The control cabinet of a driverless stacker hangs on a welded frame of two posts and two cross tubes. We need what fills that frame and holds the cabinet.

From the truck's centreline and the floor: the posts' inner faces are at ±407 mm, the lower tube's top at 1,450 and the upper tube's underside at 1,907. Posts and tubes are 76 mm deep. The cabinet's back is 786 mm wide and lies between the posts, in the plane of their rear faces.

Fixings from the cabinet side, where nobody can reach behind (minus is to the left, seen from that side):
- cabinet: M6 at ±355, heights 1,495.5 and 1,775.5;
- equipment rail: M5 at -320, -180 and -35, height 1,720;
- computer: M5 at 52 and 248, heights 1,598 and 1,762.

Cables enter at ±320, height 1,640, through rubber grommets 36 mm wide over their rims. The filled cabinet weighs about 25 kg, centred 120 mm behind its back. The frame must not lean sideways when the truck steers hard. 300 a year.

A plate that fills the frame does two jobs: it carries the threads, and it braces the four tubes against leaning like a diagonal in every direction. Two straps would hold the cabinet but leave the frame's corners to do the bracing.

It is laser-cut from 6.35 mm S235, 814 x 457 mm, and welded to posts and tubes. It has no play in the frame, so posts and tubes are clamped round it before any of them is welded. Its rear face is flush with the posts, so the cabinet's back lies flat against it.

The load is small: 245 N × 120 mm over 280 mm between the screw rows is 105 N. The thickness comes from the threads. At 6.35 mm an M6 holds over a full diameter, so every screw goes in from the cabinet side without a nut.

The two cable holes are 42 mm, so that the bent cables pass freely, and so do the lips of the grommets, which stand out 33 mm wide from the cabinet's back. The plate has no bends.

The part in build123d (millimetres):

```python
"""Back plate, drawn lying down as seen from the cabinet side: x runs to the right from the truck's centreline, y up from the floor, z toward the cabinet."""

from build123d import *

SIDES = (-1, 1)
T2 = 1.9
T6 = 6.35
T8 = 7.94
HALF_WIDTH = 455
INSIDE = HALF_WIDTH - T8
SHIMMED = INSIDE - T2
POST_WIDTH = 1.5 * IN
POST_TOP = 1945
POST_INSIDE = SHIMMED - POST_WIDTH
CROSS_TUBE_Z = (1412, POST_TOP - POST_WIDTH)
BACK_PLATE_Z = (CROSS_TUBE_Z[0] + POST_WIDTH, CROSS_TUBE_Z[1])
CABINET_Z = 1635.5
CABINET_HOLES = [(a * 355, CABINET_Z + b * 140) for a in SIDES for b in SIDES]
INLETS, INLET_D = [(s * 320, 1640) for s in SIDES], 32
RAIL_Z = 1720
RAIL_HOLES = (-320, -180, -35)
CONTACTOR = {"in": (0, 34), "out": (0, -34), "coil": (-14, 0)}
PANEL_UNITS = {
    "Traction controller": ((-320, 730), (140, 160, 60), {"plus": (45, 55), "minus": (45, 10), "U": (-25, -55), "V": (0, -55), "W": (25, -55), "data": (-45, 55), "feedback": (-45, 0), "STO": (52, -30)}),
    "Steering drive": ((-188, 730), (80, 120, 45), {"supply": (15, 40), "motor": (-18, -40), "feedback": (18, -40), "STO": (-22, 0)}),
    "Converter": ((-107, 730), (70, 120, 45), {"in": (0, -35), "out": (0, 35)}),
    "Distribution block": ((-21, 730), (90, 150, 45), {"harness": (-28, 60), "traction": (28, 60), "steering": (-28, 30), "24 V": (0, 30), "edge": (-28, 0), "key": (0, 0), "switched": (28, 0),
                                                       "converter": (-28, -30), "battery": (0, -30), "plus": (28, -30), "switches": (-28, -60), "minus": (0, -60)}),
    "Main fuse": ((47, 730), (34, 120, 35), {"in": (0, -42), "out": (0, 42)}),
    "Main contactor": ((95, 730), (50, 90, 70), {**CONTACTOR, "mirror": (14, 0)}),
    "Second contactor": ((150, 730), (50, 90, 70), {**CONTACTOR, "mirror": (14, 0)}),
    "Pump contactor": ((205, 730), (50, 90, 70), CONTACTOR),
    "Stop terminal": ((-300, 550), (100, 70, 36), {"cabinet": (-32, 18), "STO": (0, 18), "coils": (32, 18), "brake": (-32, -18), "valve": (0, -18), "mirrors": (32, -18)}),
    "Computer": ((150, 1680), (220, 150, 60), {"supply": (-85, 45), "network": (-85, 0), "screen": (-85, -45), "CAN": (-55, 45)}),
}


def holes(d, points):
    """Round holes in the open sketch."""
    with Locations(*points):
        Circle(d / 2, mode=Mode.SUBTRACT)


def unit_holes(name):
    (y, z), (width, height, _), _ = PANEL_UNITS[name]
    across = (-width / 2 + 12, width / 2 - 12) if width > 100 else (0,)
    return [(y + a, z + b * (height / 2 + 7)) for a in across for b in SIDES]


with BuildPart() as plate:
    with BuildSketch():
        with Locations((0, sum(BACK_PLATE_Z) / 2)):
            Rectangle(2 * POST_INSIDE, BACK_PLATE_Z[1] - BACK_PLATE_Z[0])
        holes(6, CABINET_HOLES)
        holes(5, [(y, RAIL_Z) for y in RAIL_HOLES] + unit_holes("Computer"))
        holes(INLET_D + 10, INLETS)
    extrude(amount=T6)

result = plate.part
```
